A centrifuge's lid weighs on its hinge with 2.5 Nm when shut, and two springs balance it. Design the one at the user's right. Distances are from the lid's centre plane and the hinge line.

- Together the springs must exceed 2.5 Nm with the lid shut, and still press it on its stop when open, 90 degrees further. Closing may take at most 15 N at 328 mm from the hinge.
- An 8 mm rod runs along the hinge line.
- The coil has room from 31 to 111 mm sideways, within 9 mm of the hinge line.
- A fixed 3 mm ear has its inner face at 115.5 mm. Its 3.2 mm hole lies 6.9 mm forward of the hinge line and 15.7 mm below it.
- The lid's flange has a 3.8 mm hole 32.7 mm sideways. With the lid shut it is 20.75 mm forward, 0.9 mm up.
- The air is damp. 4,000 a year.

Half the lid's weight moment is 1.25 Nm, and this spring must exceed it. I use 3 mm stainless spring wire, coiled to a 12.5 mm mean diameter with about 25 turns. It is fitted with 40 degrees of wind, and shutting the lid adds 90. The program draws it as coiled, before it is fitted. The straight leg then stands 40 degrees further back than with the lid open, which makes 25.06 turns instead of 25.17. Coiled to its fitted shape, it would not press the open lid on its stop, and would give only 4,405 x 90 / 360 = 1,100 Nmm with the lid shut, too little to balance it.

Shut, it gives 185,000 x 3⁴ / (10.8 x 12.5 x 25.1) x 130 / 360 = 1,600 Nmm. Open, about 490 Nmm is left to hold the lid on its stop. The wire is bent with 32 x 1,600 / (π x 3³) = 600 MPa, or about 730 MPa at the inside of the coil, near half its strength.

The coil is left-handed, so that shutting the lid winds it tighter. Its pitch of 3.065 mm brings the straight leg to the flange's hole, 32.7 mm sideways, and leaves 1.6 mm of gaps in all, more than the 1.1 mm that 130 degrees of wind need.

One leg runs 16 mm out and turns into the ear with a 6 mm bend radius, so the coil starts 6 mm from the ear. The other is straight, 30 mm long, and slides through the lid's flange.

The part in CadQuery (millimetres):

```python
"""Right spring, drawn as coiled. Fitted with the lid open, it is wound by 40 degrees.

The origin is on the hinge line at the ear's inner face. X points to the rear, Y up and Z to the user's right.
"""

import math

import cadquery as cq

WIRE, COIL_R, COIL_PITCH, COILS, SPRING_LEGS = 3, 6.25, 3.065, 25, (16, 30)  # close-wound
COIL_IN = -45
COIL_OUT = 15  # as fitted, with the lid open
PRELOAD = 40  # degrees of wind with the lid open
COIL_START, COIL_TURNS = 6, COILS + (COIL_OUT - PRELOAD - COIL_IN) / 360  # from the ear inward, as coiled
PLATE = 3


def spring_path():
    """Along Z from the ear's inner face, with the coil starting on +X. Runs from the tail to the ear."""
    # level tail, tangent to the end of the coil
    angle = 2 * math.pi * COIL_TURNS
    coil_end = cq.Vector(
        COIL_R * math.cos(angle), COIL_R * math.sin(angle), COIL_START + COIL_PITCH * COIL_TURNS
    )
    outward = cq.Vector(-math.sin(angle), math.cos(angle), 0)
    tail = cq.Edge.makeLine(coil_end + outward * SPRING_LEGS[1], coil_end)

    # coil, in half turns or so
    count = round(2 * COIL_TURNS)
    step = COIL_TURNS / count
    piece = cq.Wire.makeHelix(COIL_PITCH, COIL_PITCH * step, COIL_R)
    coil = [
        piece.moved(
            cq.Location((0, 0, COIL_START + COIL_PITCH * step * k), (0, 0, 1), 360 * step * k)
        ).Edges()[0]
        for k in reversed(range(count))
    ]

    # level lead, bent down into the ear
    bend = 2 * WIRE
    coil_start = cq.Vector(COIL_R, 0, COIL_START)
    bend_start = cq.Vector(COIL_R, bend - SPRING_LEGS[0], COIL_START)
    bend_end = cq.Vector(COIL_R, -SPRING_LEGS[0], COIL_START - bend)
    lead = [
        cq.Edge.makeLine(coil_start, bend_start),
        cq.Edge.makeTangentArc(bend_start, cq.Vector(0, -1, 0), bend_end),
        cq.Edge.makeLine(bend_end, cq.Vector(COIL_R, -SPRING_LEGS[0], -PLATE)),
    ]
    return cq.Wire.assembleEdges([tail, *coil, *lead]), coil_end + outward * SPRING_LEGS[1], outward * -1


def make_left_spring():
    path, start, direction = spring_path()
    return (
        cq.Workplane(cq.Plane(origin=start, xDir=(0, 0, 1), normal=direction))
        .circle(WIRE / 2)
        .sweep(path, transition="transformed")
        .rotate((0, 0, 0), (0, 0, 1), COIL_IN)
    )


result = make_left_spring().mirror("XY")
```
